A long aluminium table top, 646 × 152.4 mm and 12.7 thick, rests on a single steel post, and this part spreads the load between them. The post is 50 mm across, with a spigot 38 mm across and 15 long at its upper end, and is joined to this part for good. The table top has four holes for M8 screws, in a rectangle of 244 × 100 mm about the post. Its underside needs full, flat support near the middle. Someone may put 200 N on the very end, 323 mm from the post. The part should stay within the table's outline. 120 a year are wanted, for use in oily air.

It has to weld to a steel post and hold threads, so it is S235 plate, 19.05 mm thick. Plasma cutting gives the outline and the hole; after that it is only drilled and tapped.

At 306 × 130 mm it stays inside the table and supports nearly half its length. The table's ends then overhang 170 mm, and 200 N there bends them about 0.2 mm. Beside the post the plate itself sees 60 N m, or under 8 MPa.

The 40 mm hole leaves 1 mm round the spigot, and the post's shoulder bears on the underside. As the spigot is 4 mm shorter than the plate is thick, the weld can stay below the top face. Four M8 threads run right through, 244 × 100 mm apart. The corners are rounded to 12 mm.

The part in CadQuery (millimetres):

```python
"""Sub-plate."""

import cadquery as cq

SIDES = (-1, 1)


def grid(dx, dy, x=0, y=0):
    return [(x + i * dx / 2, y + k * dy / 2) for i in SIDES for k in SIDES]


SUB_L, SUB_W, SUB_T, SUB_R, SUB_SCREWS = 306, 130, 19.05, 12, grid(244, 100)
POST_HOLE = 40

result = (
    cq.Workplane("XY")
    .box(SUB_L, SUB_W, SUB_T, centered=(True, True, False))
    .edges("|Z")
    .fillet(SUB_R)
    .faces(">Z")
    .workplane(origin=(0, 0, SUB_T))
    .hole(POST_HOLE)
    .pushPoints(SUB_SCREWS)
    .hole(8)
)
```
